- Brings 24 V, 0.33 A through a motor housing to a brake coil. IP65 with its plug on.
- Datum: the middle of a flat pad on the housing, about 17.5 x 19.5 mm, with a 9 mm hole for the leads. The hole opens into the round brake room, 5.9 mm below the pad on one side and 9.4 mm on the other.
- The pad has M2 threads at (6.2, 7) and (-6.2, -7) mm. The plug's own M2 screws come at (6.2, -7) and (-6.2, 7), into brass inserts 3 mm across and 3 mm long.
- Contacts: two 1 mm pins, 3 mm apart, with tails 3 mm long below their collars and 3.5 mm above the floor.
- The plug goes over and into a shroud 9 x 10.5 mm, its rim 9.4 mm above the pad, and has a keying slot.
- An O-ring 10 x 1 mm seals on the pad.
- Needed: 6,000 a year.

The socket insulates, seals and locates, which one moulding in glass-filled, flame-retardant PBT can do.

The base is 17.4 x 19.4 mm and 3.5 mm thick. Two corners drop to 1.5 mm for the socket's own screws. In the other two the inserts are set from below against a 0.5 mm shoulder, so the plug's screws pull them tighter, not out.

A groove 0.8 mm deep squeezes the O-ring by 20%; at 1.3 mm wide it leaves the rubber room to spread. Inside it, a skirt 5.5 mm long lines the housing's hole and keeps the leads off its outer edge. It ends 0.4 to 3.9 mm short of the inner edge, which stays bare where the leads bend toward the coil. A skirt long enough to cover that edge all round would run into the brake, so each lead needs an insulating sleeve from its contact to past the edge.

The floor is 2 mm thick, 4.5 mm above the pad, so the pins end 1.4 mm below the shroud's rim and can't be bent by a knock. A rib in the shroud keys the plug.

CAD program (CadQuery, mm):

```python
"""Brake socket."""

import math
import cadquery as cq

O_RING_SQUEEZE = 0.8
O_RING_ROOM = 1.3
CORE_DRAFT = 2
BOND = 0.05  # room for adhesive, on the diameter
POWER_PITCH = 3
SKIRT_WALL = 0.8
BRAKE_BASE = (17.4, 19.4)
BRAKE_LEDGE = 0.2
BRAKE_BODY = (9, 10.5)
BRAKE_BASE_T, BRAKE_EAR_T, BRAKE_H, BRAKE_SCREW_AT, BRAKE_WINDOW, BRAKE_O_RING = 3.5, 1.5, 9.4, (6.2, 7), 9, (10, 1)
BRAKE_SKIRT_L, BRAKE_INSERT_L, INSERT_D = 5.5, 3, 3  # M2 brass inserts take the plugs' screws
SOCKET_WALL, SOCKET_R, SOCKET_FLOOR, SOCKET_DRAFT = 1.2, 2.2, 2, 1
POWER_PIN = (1, 6.5)
SHROUD_EDGE = 0.5


def shrunk(size, by):
    return size[0] - 2 * by, size[1] - 2 * by


def lean(height, angle):
    return height * math.tan(math.radians(angle))


def drafted_block(size, radius, z, height, angle=SOCKET_DRAFT):
    """Of that size at z, and narrowing over height."""
    outline = cq.Sketch().rect(*size).vertices().fillet(radius).reset()
    return cq.Workplane("XY", origin=(0, 0, z)).placeSketch(outline).extrude(height, taper=angle)


BRAKE_SOCKET_SCREWS = [BRAKE_SCREW_AT, (-BRAKE_SCREW_AT[0], -BRAKE_SCREW_AT[1])]


def shroud(size, foot, top):
    return drafted_block(size, SOCKET_R, foot, top - foot).faces(">Z").edges().chamfer(SHROUD_EDGE)


def shroud_room(size, top, floor):
    """Where the plug goes, with a rib that keys it"""
    inner = shrunk(size, SOCKET_WALL + lean(top, SOCKET_DRAFT))
    spread = 2 * lean(top - floor, SOCKET_DRAFT)
    rib = (
        cq.Workplane("XY", origin=(inner[0] / 2, POWER_PITCH / 2, floor))
        .rect(2 + spread, SOCKET_WALL + spread)
        .extrude(top - floor, taper=SOCKET_DRAFT)
    )
    return drafted_block(inner, SOCKET_R - SOCKET_WALL, top, floor - top).cut(rib)


BRAKE_FLOOR_Z = 4.5
BRAKE_PINS = [(0, -POWER_PITCH / 2), (0, POWER_PITCH / 2)]
BRAKE_INSERTS = [(x, -y) for x, y in BRAKE_SOCKET_SCREWS]

socket = (
    drafted_block(BRAKE_BASE, SOCKET_R, 0, BRAKE_EAR_T)
    .union(drafted_block(shrunk(BRAKE_BASE, BRAKE_LEDGE), SOCKET_R - BRAKE_LEDGE, BRAKE_EAR_T, BRAKE_BASE_T - BRAKE_EAR_T))
    .union(shroud(BRAKE_BODY, BRAKE_BASE_T, BRAKE_H))
    .cut(shroud_room(BRAKE_BODY, BRAKE_H, BRAKE_FLOOR_Z))
)
for x, y in BRAKE_SOCKET_SCREWS:  # two corners are lowered for its own screws
    corner = drafted_block((8, 8), 2, BRAKE_BASE_T, BRAKE_EAR_T - BRAKE_BASE_T)
    socket = socket.cut(corner.translate((x + math.copysign(1.6, x), y + math.copysign(1.6, y), 0)))

screw_holes = cq.Workplane("XY").pushPoints(BRAKE_SOCKET_SCREWS + BRAKE_INSERTS).circle(2.2 / 2).extrude(BRAKE_H)
socket = socket.cut(screw_holes)

# set from below, so that the plug's screws draw them against a shoulder
inserts = cq.Workplane("XY").pushPoints(BRAKE_INSERTS).circle(INSERT_D / 2).extrude(BRAKE_INSERT_L)
socket = socket.cut(inserts)

# lines the housing's window round the leads
skirt = cq.Workplane("XY").circle(BRAKE_WINDOW / 2 - BOND).extrude(-BRAKE_SKIRT_L, taper=SOCKET_DRAFT)
skirt_room = (
    cq.Workplane("XY", origin=(0, 0, -BRAKE_SKIRT_L))
    .circle((BRAKE_WINDOW - 2 * SKIRT_WALL - 0.3) / 2)
    .extrude(BRAKE_FLOOR_Z - SOCKET_FLOOR + BRAKE_SKIRT_L, taper=CORE_DRAFT)
)
socket = socket.union(skirt).cut(skirt_room)

o_ring_groove = (
    cq.Workplane("XY")
    .circle((sum(BRAKE_O_RING) + O_RING_ROOM) / 2)
    .circle((sum(BRAKE_O_RING) - O_RING_ROOM) / 2)
    .extrude(O_RING_SQUEEZE)
)
pin_holes = cq.Workplane("XY").pushPoints(BRAKE_PINS).circle((POWER_PIN[0] + BOND) / 2).extrude(BRAKE_H)
socket = socket.cut(o_ring_groove).cut(pin_holes)

result = socket
```
